Servo motor shaft, 6000 rpm, 20,000 a year. Datum: the output end's shoulder, z = 0, rearward negative; mm.

- Output: 14 k6 × 30, plain, M5 centre thread.
- Front bearing: bore 15, from -8 to -19, clamped from the front by a pressed ring, bore 14.975, 7.3 long.
- Rotor core: bore 17.03, from -43 to -91, with a driving tab 3.9 wide whose tip is 7.3 from the axis. A 3 thick plate, bore 17, closes each end. All are pressed on from the rear.
- Rear bearing: bore 12, from -104.5 to -114.5, pushed forward by 120 N.
- Encoder coupling: bore 6, from -115.5 to -121, held by an M3 set screw in line with the tab.
- Loads: 250 N across at z = 15; 75 N inward; 4.5 Nm.
- The air gap is small, so all seats must run true to each other.

Seats that run true decide the process: the shaft is turned from both ends, milled, and then all seats are ground between its centres in one holding. C45 is enough. The bending moment at the front bearing's rear edge is 6.7 Nm, and on the 14.6 mm undercut there that gives 22 MPa.

The diameters fall from a 19.5 mm collar toward both ends, so each piece slides over smaller seats to its own. The collar's front face stops the front bearing at -19 mm, its rear face the first plate at -40 mm. The core seat is 17.05 mm, a press of 0.02 on the core and 0.05 on the plates. Behind it a 16.6 mm neck ends in the rear bearing's shoulder.

Undercuts 0.2 mm deep let the wheel run out at the shoulders. The keyway is 4 mm wide with its floor 7.1 mm from the axis, clear of the tab, and open to the rear. A flat on the 5.98 mm stub faces the same way, so the coupling is clocked to the poles.

CAD program (FreeCAD, mm):

```python
"""Shaft."""

from math import radians, sqrt, tan
import FreeCAD as App
import Part
from FreeCAD import Vector

SHIELD_L = 19
RING_L = 22
SHEET, END_SHEET, STATOR_SHEETS, ROTOR_SHEETS = 0.5, 1, 100, 96  # a thicker sheet closes each end of the stator, beyond the magnets
STACK_L, CORE_L = SHEET * STATOR_SHEETS + 2 * END_SHEET, SHEET * ROTOR_SHEETS
Z_RING = -SHIELD_L
Z_STACK = Z_RING - RING_L
PITCH = {3: 0.5, 4: 0.7, 5: 0.8}
DRILL_POINT = 140
LEAD_IN = 0.5
FRONT_BEARING, REAR_BEARING = (15, 35, 11), (12, 32, 10)
Z_FRONT_BEARING, Z_REAR_BEARING = -19, -114.5  # their rear faces
PLATE_T = 3
PLATE_BORE = 17
PLATE_PRESS = 0.05
CORE_SEAT_D = PLATE_BORE + PLATE_PRESS
KEYWAY_W = 4
KEYWAY_FLOOR = 7.1
Z_CORE = Z_STACK - (STACK_L - CORE_L) / 2
END_D, END_L, END_CHAMFER, CENTRE_D, CENTRE_THREAD, CENTRE_DEPTH = 14, 30, 1.2, 8.1, 5, 12.5
COLLAR_D, NECK_D, STUB_D, TAIL_CENTRE_D = 19.5, 16.6, 6, 2.5
RELIEF_W, RELIEF_DEPTH, RELIEF_R, EDGE = 2, 0.2, 0.4, 0.3  # undercuts to DIN 509 E
COUPLING_HUB_L = 5.5
STUB_FLAT = 2.5
STUB_FLAT_L = 4.5
STUB_SLIP = 0.02
Z_STUB = Z_REAR_BEARING - 1
Z_CLAWS = Z_STUB - COUPLING_HUB_L


def slope(angle):
    return tan(radians(angle))


def spun(points):
    """A solid of revolution through (r, z) or (r, z, corner radius); rounded corners are square ones."""
    places = [Vector(p[0], 0, p[1]) for p in points]
    corners = []  # where each corner starts, its middle and where it ends
    for i, p in enumerate(points):
        at = places[i]
        if len(p) > 2:
            back = (places[i - 1] - at).normalize()
            ahead = (places[(i + 1) % len(places)] - at).normalize()
            middle = at + (back + ahead) * (p[2] * (1 - 1 / sqrt(2)))
            corners.append((at + back * p[2], middle, at + ahead * p[2]))
        else:
            corners.append((at, None, at))
    edges = []
    for i, (start, middle, end) in enumerate(corners):
        edges.append(Part.LineSegment(corners[i - 1][2], start).toShape())
        if middle is not None:
            edges.append(Part.Arc(start, middle, end).toShape())
    return Part.Face(Part.Wire(edges)).revolve(Vector(0, 0, 0), Vector(0, 0, 1), 360)


def blind(d, depth, drill, drilled):
    """A hole down from z = 0 that ends in the drill's point."""
    return spun([(0, 0), (d / 2, 0), (d / 2, -depth), (drill / 2, -depth),
                 (drill / 2, -drilled), (0, -drilled - drill / 2 / slope(DRILL_POINT / 2))])


Z_COLLAR = Z_CORE + PLATE_T
Z_SEAT_END = Z_CORE - CORE_L - PLATE_T - 1
Z_REAR_SHOULDER = Z_REAR_BEARING + REAR_BEARING[2]
FRONT_SEATS = [(END_D, END_L, 0), (FRONT_BEARING[0], 0, Z_FRONT_BEARING)]
REAR_SEATS = [(STUB_D - STUB_SLIP, Z_CLAWS, Z_STUB), (REAR_BEARING[0], Z_STUB, Z_REAR_SHOULDER), (CORE_SEAT_D, Z_SEAT_END, Z_COLLAR)]


def seat_profile(d, free, shoulder, lead):
    """(r, z) of a ground seat from its lead-in to the undercut at its shoulder."""
    r, way = d / 2, 1 if shoulder > free else -1
    start = shoulder - way * RELIEF_W
    return [(r - lead, free), (r, free + way * lead), (r, start), (r - RELIEF_DEPTH, start + way * 0.75), (r - RELIEF_DEPTH, shoulder, RELIEF_R)]


collar, neck = COLLAR_D / 2, NECK_D / 2
drill, cone = CENTRE_THREAD - PITCH[CENTRE_THREAD], slope(30)
shaft = spun([(0, END_L), *seat_profile(*FRONT_SEATS[0], END_CHAMFER), *seat_profile(*FRONT_SEATS[1], 0.2),
              (collar - EDGE, Z_FRONT_BEARING), (collar, Z_FRONT_BEARING - EDGE), (collar, Z_COLLAR),
              *seat_profile(*REAR_SEATS[2], (CORE_SEAT_D - NECK_D) / 2)[::-1], (neck, Z_REAR_SHOULDER + EDGE), (neck - EDGE, Z_REAR_SHOULDER),
              *seat_profile(*REAR_SEATS[1], LEAD_IN)[::-1], *seat_profile(*REAR_SEATS[0], EDGE)[::-1],
              (TAIL_CENTRE_D / 2, Z_CLAWS), (0, Z_CLAWS + TAIL_CENTRE_D / 2 / cone)])

# threaded centre in the front end
shaft = shaft.cut(blind(CENTRE_THREAD, CENTRE_DEPTH, drill, CENTRE_DEPTH + 4).translated(Vector(0, 0, END_L)))
centre_l = CENTRE_D / 2 / cone
shaft = shaft.cut(Part.makeCone(0, CENTRE_D / 2, centre_l, Vector(0, 0, END_L - centre_l)))

# keyway, open at the rear shoulder and round at the collar
half_w, z_open = KEYWAY_W / 2, Z_REAR_SHOULDER - 1
a = Vector(KEYWAY_FLOOR, -half_w, z_open)
b = Vector(KEYWAY_FLOOR, half_w, z_open)
c = Vector(KEYWAY_FLOOR, half_w, Z_CORE)
d = Vector(KEYWAY_FLOOR, -half_w, Z_CORE)
keyway = Part.Wire([
    Part.LineSegment(a, b).toShape(),
    Part.LineSegment(b, c).toShape(),
    Part.Arc(c, Vector(KEYWAY_FLOOR, 0, Z_CORE + half_w), d).toShape(),
    Part.LineSegment(d, a).toShape(),
])
shaft = shaft.cut(Part.Face(keyway).extrude(Vector(collar, 0, 0)))

# flat on the stub
shaft = shaft.cut(Part.makeBox(STUB_D, STUB_D, 2 * STUB_FLAT_L, Vector(STUB_FLAT, -STUB_D / 2, Z_CLAWS - STUB_FLAT_L)))

result = shaft
Part.show(result)
```
